Design the rear half of a robot's glossy white body, legs included. It is a cover only: steel inside carries head and arms. Datum: robot's centre on the table, y to the rear, mm.

- Front half: meets at y = 0, half-width 86 at z = 72, 110 at 143, 115 at 211, 102 at 280. The legs' inner edges are at x = ±18 at z = 71, ±14 at 111, and meet at z = 122. Its lip stands 2 high, from 1.6 to 2.8 under the skin. The seam is cemented, filled and painted.
- Sole plates, 41 x 53 with round ends, at x = ±48.5, z = 59 to 65: an elastic adhesive fixes the legs here. The pedestal's deck is at z = 59.
- Posts at x = ±42 with rubber pads 22 across, z = 260.5 to 285.5: steady the body, but let it slide.
- Head: floor at z = 295, flat to x = ±66; from there its underside curves up, to z = 301 at x = ±90.
- Shoulder tabs, 36 wide and 5 thick, leave at x = 78, z = 292, rising 15 degrees.

From -20 to +55 °C. 1,000 a year.

ABS grows on the steel by 232 mm x 78e-6 x 35 K = 0.6 mm above its size at room temperature, so this half may be fixed at one end only. The rim therefore ends 1.5 mm below the head's floor, and follows the head's curve at the flanks about 1.8 mm below it.

It is injection moulded with a 3 mm wall and opens along y, so the seam is the parting plane. A rebate 2.3 mm deep takes the front half's lip with 0.3 mm of play.

Each leg ends in a floor, at least 0.3 mm clear of the deck, with its half of an opening that leaves a 1 mm adhesive gap round the sole plate. Notches in the rim reach 19 mm from the seam and clear the shoulder tabs by 1 mm at the sides and 1.5 mm below.

Two hollow bosses reach from the skin to the posts. Their ends are coped to a radius of 10.7 mm, which squeezes the pads by 0.3 mm, and they can slide on them. The bosses' walls are 1 mm at the tip with 0.5 degrees of draft, so the roots stay near 2 mm, which limits sink marks in the glossy skin.

The part in build123d (millimetres):

```python
"""Torso back."""

import functools
import math
from build123d import *

WALL = 3  # of all painted shells
DRAFT = 1
PIN_DRAFT = 0.6
DEEP_DRAFT = 0.5  # of polished ribs and bosses that run deep behind a skin, whose roots must stay thin
PLAY, FRAME_PLAY = 0.3, 0.8  # between mouldings; between a moulding and what the welded support carries
UP = (Align.CENTER, Align.CENTER, Align.MIN)
DECK_Z = 59
TORSO = [
    (50, 50, 23, 69, 41, 42),
    (70, 72, 17, 87, 59, 56),
    (92, 97, 15, 99, 71, 61),
    (113, 123, 14, 106, 80.5, 64.5),
    (121, 136, 12, 109, 84.5, 66.5),
    (123, 143, -17, 110.5, 87, 67.5),
    (126, 150, -42, 111.5, 89, 69),
    (136, 158, -60, 112.5, 91.5, 70.5),
    (154, 170, -60, 114, 94.5, 73),
    (178, 187, -60, 115.5, 97.5, 76),
    (207, 210, -60, 116, 97, 77),
    (241, 242, -60, 112, 89, 74),
    (280, 280, -60, 103, 74, 65),
    (315, 315, -60, 90, 55, 52),
]
LEG_X, THIGH = 48.5, 55  # a leg rounds off toward its inner x over the width of the thigh
SEAM_LEAN = 1.5  # draft of the halves at their seam
LIP, LIP_H = (1.6, 2.8), 2  # the lip that locates two halves: from and to under the skin, and its height
FRONT, BACK = -1, 1
TUBE_D = 16
TUBE_X = 42
SOLE = (41, 53)
NECK_Z = 295
NECK_T = 5
TAB_X = 78
TAB_RISE = 15
TAB_W = 36
SHOULDER_AT = 45
TAB = Pos(TAB_X, 0, NECK_Z - NECK_T / 2) * Rot(0, -TAB_RISE, 0)
TORSO_PLAY, TORSO_GROWTH = 1, 0.7  # round the sole plates and the tabs; how far its rim rises on the steel in 40 K
PAD = (22, TUBE_D, 25)
PAD_SQUEEZE = 0.3
SADDLE_Z, SADDLE_D, SADDLE_WALL, SADDLE_SPAN = 273, 20, 1, (5.5, 75)  # hollow bosses of both halves bear on the pads; from and to, off the seam
FACE_Y, FACE_Z, FACE_TILT = -80, 430, 4
HEAD_PLANE = Plane((0, FACE_Y, FACE_Z), x_dir=(-1, 0, 0), z_dir=(0, math.cos(math.radians(FACE_TILT)), -math.sin(math.radians(FACE_TILT))))
HEAD = [(6, 159, 134, 134, 3.1), (45, 158, 132.5, 133.2, 3.1), (95, 156.5, 126, 132, 3), (135, 154, 118, 130, 2.9), (157, 143, 107, 118, 2.9), (165, 120, 88, 94, 3.1), (166, 98, 72, 72, 3.5)]


def slope(degrees):
    return math.tan(math.radians(degrees))


def between(rows, v):
    """The row at v (0 to 1) on the cubic spline that the given rows guide."""
    rows = [[2 * a - b for a, b in zip(rows[0], rows[1])], *rows, [2 * a - b for a, b in zip(rows[-1], rows[-2])]]
    s = v * (len(rows) - 3)
    k = min(max(int(s), 0), len(rows) - 4)
    t = s - k
    weights = ((1 - t) ** 3, 3 * t**3 - 6 * t * t + 4, -3 * t**3 + 3 * t * t + 3 * t + 1, t**3)
    return [sum(w * size for w, size in zip(weights, column)) / 6 for column in zip(*rows[k:k + 4])]


def oval(turn, full):
    """A point of the unit oval: fullness 2 is a circle, 3 a pillow."""
    c, s = math.cos(turn), math.sin(turn)
    r = (abs(c) ** full + abs(s) ** full) ** (-1 / full)
    return r * c, r * s


def steps(start, end, count):
    return [start + (end - start) * k / count for k in range(count + 1)]


def torso_point(side, u, v):
    """u runs from the flank over the front or back to the inside of the leg, v from the sole to the neck."""
    z_mid, z_flank, x0, x1, front, back = between(TORSO, v)
    middle, half = (x0 + x1) / 2, (x1 - x0) / 2
    x = middle + half * math.cos(math.pi * u)
    thigh = 1 - max(1 - (x - x0) / THIGH, 0) ** 3
    y = math.copysign(front if side == FRONT else back, math.sin(math.pi * u)) * math.sqrt(abs((1 - (x / x1) ** 2) * thigh))
    x -= y * slope(SEAM_LEAN) * math.cos(math.pi * u) ** 5
    return Vector(x, side * y, z_mid + (z_flank - z_mid) * (1 - (1 - (x / x1) ** 2) ** 3 + (y / 100 + 0.1) ** 2 / 2))  # the belly's rows rise to the hips


def head_point(u, v):
    """u runs round the head, v from the rim to the back."""
    z, half, over, under, full = between(HEAD, v)
    c, s = oval(2 * math.pi * (u + 0.25), full)
    return Vector(half * c, (over + under) / 2 * s + (over - under) / 2, z)


def under_skin(point, u, v, depth):
    """The point that lies depth under the skin."""
    e = 1e-4
    return point(u, v) + (point(u, v + e) - point(u, v - e)).cross(point(u + e, v) - point(u - e, v)).normalized() * depth


def skin(point, us, vs, depth=0.0, closed=False):
    """A loft through the sections of a skin, or of the room depth under it; both ends are flat."""
    wires = []
    for v in vs:
        points = [under_skin(point, u, v, depth) for u in us]
        if v in (vs[0], vs[-1]):
            level = sum(p.Z for p in points) / len(points)
            points = [Vector(p.X, p.Y, level) for p in points]
        if closed:
            wires.append(Wire([Edge.make_spline(points[:-1], periodic=True, parameters=list(range(len(us))))]))
        else:
            wires.append(Wire([Edge.make_spline(points, parameters=list(range(len(us)))), Edge.make_line(points[-1], points[0])]))
    return Solid.make_loft(wires)


@functools.cache
def torso_skin(side, depth=0):
    return skin(functools.partial(torso_point, side), steps(-0.06, 1.06, 20), steps(0, 1, 39), side * depth)


@functools.cache
def head_seat():
    """The room that the head's underside takes out of the torso and the arms, with its flat land."""
    outline = [HEAD_PLANE.from_local_coords(under_skin(head_point, u, 0.37, -FRAME_PLAY - PLAY)) for u in steps(0, 1, 60)[:-1]]
    with BuildPart() as seat:
        with BuildSketch(Plane.XZ):
            with BuildLine():
                Spline([(p.X, p.Z) for p in outline], periodic=True)
            make_face()
        extrude(amount=150, both=True)
        split(bisect_by=Plane.XY.offset(NECK_Z - FRAME_PLAY), keep=Keep.TOP)
    return seat.part


def seam(point, runs, depths):
    """Strips on the seam of two halves, between two depths under the skin; each run is u, first v, last v."""
    strips = []
    for u, first, last in runs:
        a, b = ([under_skin(point, u, v, FRONT * depth) for v in steps(first, last, 24)] for depth in depths)
        a, b = (Edge.make_spline([(p.X, 0, p.Z) for p in line]) for line in (a, b))
        strips.append(Face(Wire([a, Edge.make_line(a @ 1, b @ 1), b, Edge.make_line(b @ 0, a @ 0)])))
    return strips


def lips(point, runs):
    return [Solid.extrude(strip, (0, LIP_H, 0)) for strip in seam(point, runs, LIP)]


def rebates(point, runs):
    longer = [(u, first - 0.004, last + 0.004) for u, first, last in runs]
    return [Pos(0, -1, 0) * Solid.extrude(strip, (0, 1 + LIP_H + PLAY, 0)) for strip in seam(point, longer, (LIP[0] - PLAY, WALL + 1))]


def tab_notch(play):
    """The notch for a tab of the neck plate, in the rims of the torso and the arm."""
    y, floor, top = TAB_W / 2 + play, -NECK_T / 2 - FRAME_PLAY, NECK_T / 2 + 9
    with BuildPart() as notch:
        with BuildSketch(Plane(TAB * Plane.YZ.location)):
            Polygon((y, floor), (y, top), (-y, top), (-y, floor), (0, floor - y * slope(DRAFT)), align=None)
        extrude(amount=SHOULDER_AT)
    return notch.part


def under_sole(side, rise):
    """All that lies under a level in the sole of one half, which rises toward the toe or the heel for draft."""
    return Pos(0, 0, DECK_Z + rise) * Rot(side * PIN_DRAFT, 0, 0) * Solid.make_box(300, 200, 30, Plane((-150, -100, -30)))


def sole_opening(more=0):
    """Each leg ends in a floor, whose opening leaves a bond line all round the sole plate."""
    with BuildPart() as opening:
        with BuildSketch(Plane.XY.offset(DECK_Z - 1)):
            with Locations((LEG_X, 0)):
                SlotOverall(SOLE[1] + 2 * (TORSO_PLAY + more), SOLE[0] + 2 * (TORSO_PLAY + more), rotation=90)
        extrude(amount=WALL + 2)
    return opening.part


def saddle(side):
    """A hollow boss from the skin to a post, whose end is coped to the rubber pad."""
    start, end = SADDLE_SPAN
    r, length = SADDLE_D / 2, end - start
    with BuildPart() as post:
        with Locations(Plane((TUBE_X, side * start, SADDLE_Z), z_dir=(0, side, 0))):
            Cone(r, r + length * slope(DEEP_DRAFT), length, align=UP)
            Cone(r - SADDLE_WALL, r - SADDLE_WALL - length * slope(DEEP_DRAFT), length, align=UP, mode=Mode.SUBTRACT)
        with Locations((TUBE_X, 0, SADDLE_Z)):
            Cylinder(PAD[0] / 2 - PAD_SQUEEZE, 2 * SADDLE_D, mode=Mode.SUBTRACT)
    return post.part


side = BACK

point, runs = functools.partial(torso_point, FRONT), [(0, 0.06, 0.94), (1, 0.06, 0.22)]
with BuildPart() as room:
    add(torso_skin(side, WALL))
    add([under_sole(side, WALL), saddle(side)], mode=Mode.SUBTRACT)
with BuildPart() as half:
    add(torso_skin(side))
    Box(150, 150, 400, align=(Align.MIN, Align.MAX if side == FRONT else Align.MIN, Align.MIN), mode=Mode.INTERSECT)
    add([under_sole(side, PLAY), room.part], mode=Mode.SUBTRACT)  # the steel soles bear, not the paint
    add(sole_opening(), mode=Mode.SUBTRACT)
    with Locations((0, 0, -TORSO_GROWTH)):
        add([head_seat(), tab_notch(TORSO_PLAY)], mode=Mode.SUBTRACT)
    if side == FRONT:
        add(lips(point, runs))
    else:
        add(rebates(point, runs), mode=Mode.SUBTRACT)
    mirror(about=Plane.YZ)

result = half.part
```
